A drone stands on two legs, and this bracket joins one of them to the underside of the body plate. 6,000 a year.

Datum: where the leg's axis meets the plate's underside; y points outboard. The plate has 2.9 mm holes for M2.5 screws from above at x ±12, y −12 and +11.5. It also has two 22 mm openings at x ±24.75, y −3.8, which should stay clear.

The leg is a thin aluminium tube, 14 mm outside, leaning outboard 17° from vertical. Its square end stops 4 mm down the axis from the datum. A 2.7 mm hole crosses it parallel to x, 10.5 mm down the axis.

A hard landing pushes up with 150 N on the foot, 47 mm outboard of the datum. The leg must not turn, rattle or drop out, and must come off with a hex key. A battery begins 40 mm inboard.

A slanted bore under a flat flange would be slow to mill 6,000 times; a mould gives both at once. PA6-GF30 is stiff, and tough enough for knocks.

The tube slides into a 14.05 mm bore and stands on a square shoulder, where the bore narrows to 11 mm, so landing force goes straight into plastic. A 1.6 mm slit with a pinch screw across its lugs takes up the play. A second M2.5 screw passes through socket and tube at the 2.7 mm hole; it sets the leg's angle and keeps it in. Both screws have a counterbore on one side and a nut pocket on the other.

The flange is 4.2 mm thick, with 3.5 mm holes for heat-set brass inserts. Landing pries it about its outer edge, 15 mm out: 150 × (47 − 15) / 27 = about 180 N on the inner pair of screws. Its sides are scooped to leave the plate's openings clear. The wall round the tube is 2.2 mm.

CAD program (build123d, mm):

```python
"""Leg socket."""

from math import cos, radians, sin, tan
from build123d import *

DRAFT = 1
SLOPE = tan(radians(DRAFT))
M25_CLEAR = 2.9
M25_BORE = 5
M25_POCKET = 5.1
INSERT_D = 3.5
LOWER_Z = 163
SIDE_HOLE_D, SIDE_HOLE_PITCH = 22, (49.5, 120)
CROSS_SEAT = 8.7
BOSS_D = 8.2
LUG_R = 4
LUG_Y = 4.8
LUG_SEAT = 2.7
SPLAY, TRACK, LEG_WALL = 17, 222, 2.2
STRUT_D = 14
SLEEVE_D = 17
SKID_Z = SLEEVE_D / 2
LEG_L = (LOWER_Z - SKID_Z) / cos(radians(SPLAY))
SOCKET_Y = TRACK / 2 - LEG_L * sin(radians(SPLAY))
SOCKET_L, SOCKET_PLAY, SLIT_W, SLIT_L = 21, 0.05, 1.6, 14
STRUT_SEAT, SEAT_BORE = 4, 11  # the strut's square end stands on a square shoulder, so the leg goes in either way round
FLANGE_T, FLANGE_EAR, SOCKET_SCREW_X, SOCKET_SCREW_Y = 4.2, 3.5, 12, (-12, 11.5)
PINCH_AT = (-12, -16.8)  # inboard of the strut and along it
KEY_AT = -10.5
KEY_BOSS = 10.4
HIGH = (Align.CENTER, Align.CENTER, Align.MAX)


def across(y):
    """The plane at that y, drawn in x and z; its normal is -y."""
    return Plane.XZ.offset(-y)


def fastener_seat(floor, top, nut):
    """The room for a cross screw along y: its clearance hole, and from floor outward a counterbore or a nut pocket."""
    with BuildPart() as seat:
        with BuildSketch(across(floor)):
            if nut:
                RegularPolygon(M25_POCKET / 2, 6, major_radius=False, rotation=30)
            else:
                Circle(M25_BORE / 2)
        extrude(amount=floor - top, taper=-DRAFT)
        with BuildSketch(across(floor)):
            Circle(M25_CLEAR / 2)
        extrude(amount=floor)
    return seat.part


STRUT_AXIS = Rot(SPLAY, 0, 0)
SOCKET_SCREWS = [(x * SOCKET_SCREW_X, y) for x in (-1, 1) for y in SOCKET_SCREW_Y]


def socket_bore():
    """The strut's room under its shoulder, and the pinch slit with its round end."""
    with BuildPart() as bore:
        with BuildSketch(Plane.XY.offset(SLIT_L - SOCKET_L)):
            with Locations((0, PINCH_AT[0])):
                Rectangle(SLIT_W, STRUT_D)
        extrude(amount=-3 * SOCKET_L, taper=-DRAFT)
        fillet(bore.edges().group_by(Axis.Z)[-1].filter_by(Axis.Y), 0.45 * SLIT_W)
        with Locations((0, 0, -STRUT_SEAT)):
            Cylinder((STRUT_D + SOCKET_PLAY) / 2, 3 * SOCKET_L, align=HIGH)
        Cylinder(SEAT_BORE / 2, SOCKET_L)
    return STRUT_AXIS * bore.part


def socket_moulding():
    x, (y0, y1) = SOCKET_SCREW_X + FLANGE_EAR, SOCKET_SCREW_Y
    y0, y1, lean = y0 - FLANGE_EAR, y1 + FLANGE_EAR, x * SLOPE
    pinch, key = (STRUT_AXIS * Pos(0, *PINCH_AT)).position, (STRUT_AXIS * Pos(0, 0, KEY_AT)).position
    with BuildPart() as socket:
        with BuildSketch() as flange:
            Polygon((x, y0), (x, y1), (0, y1 + lean), (-x, y1), (-x, y0), (0, y0 - lean), align=None)
            fillet([v for v in flange.vertices() if abs(v.X) > 1], FLANGE_EAR)
            with Locations(*[(side * SIDE_HOLE_PITCH[0] / 2, SIDE_HOLE_PITCH[1] / 2 - SOCKET_Y) for side in (-1, 1)]):
                Circle(SIDE_HOLE_D / 2, mode=Mode.SUBTRACT)
        extrude(amount=-FLANGE_T - lean)
        with BuildSketch(Plane.XZ):
            Polygon((0, -FLANGE_T - lean), (x, -FLANGE_T), (x, 0), (-x, 0), (-x, -FLANGE_T), align=None)
        extrude(amount=SOCKET_L, both=True, mode=Mode.INTERSECT)
        with Locations(STRUT_AXIS):
            Cylinder(STRUT_D / 2 + LEG_WALL, 2 * SOCKET_L)
        with BuildSketch(Plane.YZ):
            with Locations(Location((pinch.Y, pinch.Z), SPLAY) * Pos(LUG_R / 2, 0)):
                SlotCenterToCenter(LUG_R, 2 * LUG_R)
        extrude(amount=LUG_Y, both=True, taper=DRAFT)
        with BuildSketch(Plane.YZ):
            with Locations((key.Y, key.Z)):
                Circle(BOSS_D / 2)
        extrude(amount=KEY_BOSS, both=True, taper=DRAFT)
        split(bisect_by=Plane.XY, keep=Keep.BOTTOM)
        add(socket_bore(), mode=Mode.SUBTRACT)
        for turn, nut in ((90, False), (-90, True)):
            add(Pos(pinch) * Rot(0, 0, turn) * fastener_seat(LUG_SEAT, LUG_Y, nut), mode=Mode.SUBTRACT)
            add(Pos(key) * Rot(0, 0, turn) * fastener_seat(CROSS_SEAT, KEY_BOSS, nut), mode=Mode.SUBTRACT)
    return socket.part


with BuildPart() as socket:
    add(socket_moulding())
    with Locations(*SOCKET_SCREWS):
        Hole(INSERT_D / 2, FLANGE_T + 1)

result = socket.part
```
